On top of the robot's lifting shaft sits a clamped stop collar. If its clamp ever slips, the collar must still not come off the shaft's end, or the shaft falls through. Your part is that second safeguard.

Datum: the shaft's top end. The shaft is 25 mm in diameter with a 15 mm bore, threaded M16 x 1 for 15 mm down from the end. The collar is 39 mm across, 11 high and flush with the end; its bore has a 0.5 mm chamfer. Users lead a 6 mm air tube through the shaft, so the way must stay open. The shaft also turns with the tool, up to 360 degrees either way.

At the lower stop the drive can press with 1290 N, and the load adds 216 N: take 1500 N on your part. It is in plain sight, is handled, and must come off for service with a spanner. One per robot, 400 a year.

To hold the collar, the cap needs a head wider than the shaft. It is 34 mm across and 3 mm thick, and covers the collar's inner edge all round, even at the two flats, which are 30 mm apart for a spanner.

Its M16 x 1 shank is 13 mm long, 2 mm short of the thread's depth, so the head seats on the shaft's end. A relief 14.4 in diameter and 2 mm long lets the thread run out under the head. Nothing in its shape keeps the cap from working loose as the shaft turns, so it goes in with medium threadlocker, which a spanner still breaks. Each time the cap comes off for service, its thread is cleaned and gets fresh threadlocker.

The 12 mm bore passes the 6 mm tube with room to spare. The thinnest section is then the relief, with a 1.2 mm wall: π / 4 x (14.4² - 12²) = 50 mm², so 1500 N gives 30 MPa. The head is loaded harder. The collar lifts it at a radius of 13 mm, 5.8 mm outside the relief: 1500 x 5.8 = 8700 N mm, on a section of π x 14.4 x 3² / 6 = 68 mm³, is about 130 MPa. Stainless 303 yields at 190 MPa or more, so the head holds.

The cap is turned from bar, and its flats are milled. Stainless 303 cuts well and needs no coating where hands and tubes would wear one off. Sharp mouths would cut the tube, so the bore's two are rounded by 0.5 mm. The flats' long edges would be sharp to the hands, and are broken by 0.3 mm; the head's underside still reaches 14.7 mm from the axis there, 1.7 mm past the collar's inner edge. The flats' short edges meet the round rim at a blunt 152 degrees, and are only deburred.

The model, in build123d:

```python
"""Shaft cap. z = 0 on the shaft's end. It is hollow, for the user's tubes, and goes in with medium threadlocker."""

from build123d import *

LEAD_IN = 0.5
MOUTH_ROUND, EDGE_BREAK = 0.5, 0.3  # the bore's mouths, for the tube; the flats' long edges, for the hands
SHAFT_CAP, CAP_FLATS, CAP_THREAD, CAP_BORE, CAP_RELIEF = (34, 3), 30, (16, 1, 13), 12, (14.4, 2)  # screwed into the shaft, behind the upper collar
BOTTOM = (Align.CENTER, Align.CENTER, Align.MIN)
CENTRE = [(0, 0)]


def outline(points, plane=Plane.XY):
    """A sketch through (u, v) or (u, v, corner radius)."""
    if sum(p[0] * q[1] - p[1] * q[0] for p, q in zip(points, [*points[1:], points[0]])) < 0:
        points = points[::-1]
    with BuildSketch() as sketch:
        with BuildLine():
            Polyline([p[:2] for p in points], close=True)
        make_face()
        for u, v, radius in (p for p in points if len(p) > 2 and p[2]):
            fillet(sketch.vertices().sort_by_distance((u, v, 0))[0], radius)
    return plane * sketch.sketch


def turn(*points, mode=Mode.ADD):
    """Revolves the half section (r, z) about Z."""
    revolve(outline(points, Plane.XZ), Axis.Z, mode=mode)


def bosses(points, d, z0, z1, plane=Plane.XY, mode=Mode.ADD):
    with Locations([plane.location * Pos(u, v, min(z0, z1)) for u, v in points]):
        Cylinder(d / 2, abs(z1 - z0), align=BOTTOM, mode=mode)


def holes(points, d, z0, z1, plane=Plane.XY):
    bosses(points, d, z0, z1, plane, Mode.SUBTRACT)


size, _, length = CAP_THREAD
with BuildPart() as cap:
    turn((0, -length), (size / 2 - LEAD_IN, -length), (size / 2, LEAD_IN - length), (size / 2, -CAP_RELIEF[1]), (CAP_RELIEF[0] / 2, -CAP_RELIEF[1]), (CAP_RELIEF[0] / 2, 0),
         (SHAFT_CAP[0] / 2, 0), (SHAFT_CAP[0] / 2, SHAFT_CAP[1] - LEAD_IN), (SHAFT_CAP[0] / 2 - LEAD_IN, SHAFT_CAP[1]), (0, SHAFT_CAP[1]))
    flat, top = CAP_FLATS / 2, SHAFT_CAP[1]
    side = [(flat - 1, -length - 1), (flat - 1, EDGE_BREAK - 1), (flat, EDGE_BREAK), (flat, top - EDGE_BREAK), (flat - 1, top - EDGE_BREAK + 1)]
    extrude(outline(side + [(-y, z) for y, z in side[::-1]], Plane.YZ), SHAFT_CAP[0], both=True, mode=Mode.INTERSECT)  # the flats, with their long edges broken
    holes(CENTRE, CAP_BORE, -length, SHAFT_CAP[1])
    fillet(cap.edges().filter_by(GeomType.CIRCLE).filter_by(lambda e: round(2 * e.radius, 3) == CAP_BORE), MOUTH_ROUND)

result = cap.part
```
